Blow air at 41.4 bar presses on the head of this rod and flows through it to a nozzle, round a 14 mm stretch rod; the free area must be at least 154 mm². Positions are in mm behind the shoulder where it seats in the front rod. That rod has an M30 x 1.5 socket 39 mm deep ahead of the shoulder and a 35 mm pilot bore 8 mm long behind it. A floating piston with seals for a 35 mm shaft slides on the stem and can reach 119. The head runs in a 55 mm bore and moves 44 mm forward. Drawn back, it must end before the air inlet at 151; moved forward, its seals must stay behind 78. Both places are measured from where the shoulder stands with the rod drawn back. The joint is primed, sealed with hydraulic sealant, secured with thread locker and tightened from the head's end to 80 Nm. Yearly need: 400.

A 22 mm bore leaves 226 mm² round the stretch rod. Stem and head are turned together from 6061-T6 bar, then hard anodised and polished, since seals run on the stem.

The stem is cut to 34.88 mm so that it still enters its pilot after coating. Its weakest section is the relief behind the thread, 27.6 mm across: 13.3 kN of tightening force on 218 mm² gives 61 MPa.

The head starts at 121.8, 3 mm clear of the floating piston, and ends at 148.4, short of the inlet. It holds two U-cups facing opposite ways, since control air stands ahead and blow air behind. Between them, a 5.6 mm groove takes a split guide ring that keeps metal off the bore.

Two 6 mm holes, 34 mm apart in the end face, take a pin spanner.

The part in FreeCAD (millimetres):

```python
"""Rear rod."""

import FreeCAD as App
import Part
from FreeCAD import Vector

PROJECTION = 120
BLOW_BORE = 55
STROKE = 44
PAD_T, PAD_GROOVE, PAD_LIP = 5, 5.2, 1.25  # shock pads on the neighbouring parts; they help to set the positions below
CUP_L = 6
CUP_ROOM = 0.5
CUP_GROOVE = CUP_L + CUP_ROOM
LEAD_L, LEAD = 2, 1.5  # lead-in for seals: length, and change of diameter
BODY_L = 153.8
NOSE_WALL = 5
AIR_BORE = 22
COLLAR_X = PROJECTION + NOSE_WALL + PAD_T + STROKE
COLLAR_L = 8
PISTON_L = 22
LIP_L = 2
PISTON_X = COLLAR_X + COLLAR_L
FRONT_ROD_L = PISTON_X + PISTON_L
STEM_D, STEM_THREAD, STEM_THREAD_L, PILOT_L = 35, 30, 35, 8  # M30 x 1.5
STEM_FIT = STEM_D - 0.12  # the hard coats take 0.06 of it
RECESS_D, RECESS_LIP_L = 54, 1.5
PISTON_PAD_GROOVE = (FRONT_ROD_L - RECESS_LIP_L - PAD_T, PAD_GROOVE, RECESS_D + 2 * PAD_LIP)
JOINT_X = PISTON_PAD_GROOVE[0] - PILOT_L
MIDDLE_X = FRONT_ROD_L - RECESS_LIP_L - PROJECTION
TUBE_SPIGOT_L = 11.5
MIDDLE_LIP_L = 2
CROWN_END = BODY_L - TUBE_SPIGOT_L - PAD_T - MIDDLE_X
MIDDLE_L = CROWN_END + PAD_T + MIDDLE_LIP_L
REAR_ROD_X = JOINT_X - PROJECTION
HEAD_ROOM = 3  # between head and floating (middle) piston, with that one home and the rod right out
HEAD_X = MIDDLE_X + MIDDLE_L + HEAD_ROOM + STROKE - REAR_ROD_X
HEAD_L, HEAD_D, HEAD_LIP_D, HEAD_GROOVE_D = 26.6, BLOW_BORE - 0.6, 51, BLOW_BORE - 10
REAR_ROD_END = HEAD_X + HEAD_L
WEAR_L, WEAR_T = 5.6, 1.55
STEM_RELIEF = (-4, 4, STEM_THREAD - 2.4)
HEAD_GROOVES = [(x, CUP_GROOVE, HEAD_GROOVE_D) for x in (HEAD_X + LIP_L, REAR_ROD_END - LIP_L - CUP_GROOVE)]
WEAR_GROOVE = (HEAD_X + (HEAD_L - WEAR_L) / 2, WEAR_L, BLOW_BORE - 2 * WEAR_T - 0.15)
HEAD_REAR_LIP = (REAR_ROD_END - LIP_L, LIP_L, HEAD_LIP_D)
SPANNER_D, SPANNER_DEPTH, SPANNER_R = 6, 9, 17
REAR_ROD_OUTSIDE = [
    (-STEM_THREAD_L, STEM_THREAD - 2), (1 - STEM_THREAD_L, STEM_THREAD), (0, STEM_THREAD), (0, STEM_FIT - LEAD),
    (LEAD_L, STEM_FIT), (HEAD_X, STEM_FIT), (HEAD_X, HEAD_LIP_D), (HEAD_X + LIP_L + 1, HEAD_LIP_D),
    (HEAD_X + LIP_L + 1, HEAD_D), (REAR_ROD_END, HEAD_D)]


def turned(profile):
    """A round piece, from half its section revolved about x."""
    points = [Vector(x, d / 2, 0) for x, d in profile]
    section = Part.Face(Part.makePolygon(points + points[:1]))
    return section.revolve(Vector(0, 0, 0), Vector(1, 0, 0), 360)


def cut_grooves(body, grooves, from_d):
    for x, width, d in grooves:
        start, axis = Vector(x, 0, 0), Vector(1, 0, 0)
        ring = Part.makeCylinder(from_d / 2, width, start, axis).cut(Part.makeCylinder(d / 2, width, start, axis))
        body = body.cut(ring)
    return body


rod = turned(REAR_ROD_OUTSIDE + [(REAR_ROD_END, AIR_BORE), (-STEM_THREAD_L, AIR_BORE)])
rod = cut_grooves(rod, [STEM_RELIEF, *HEAD_GROOVES, WEAR_GROOVE, HEAD_REAR_LIP], BLOW_BORE)
spanner_holes = [
    Part.makeCylinder(SPANNER_D / 2, SPANNER_DEPTH, Vector(REAR_ROD_END, 0, z), Vector(-1, 0, 0))
    for z in (SPANNER_R, -SPANNER_R)
]

result = rod.cut(spanner_holes).removeSplitter()
Part.show(result)
```
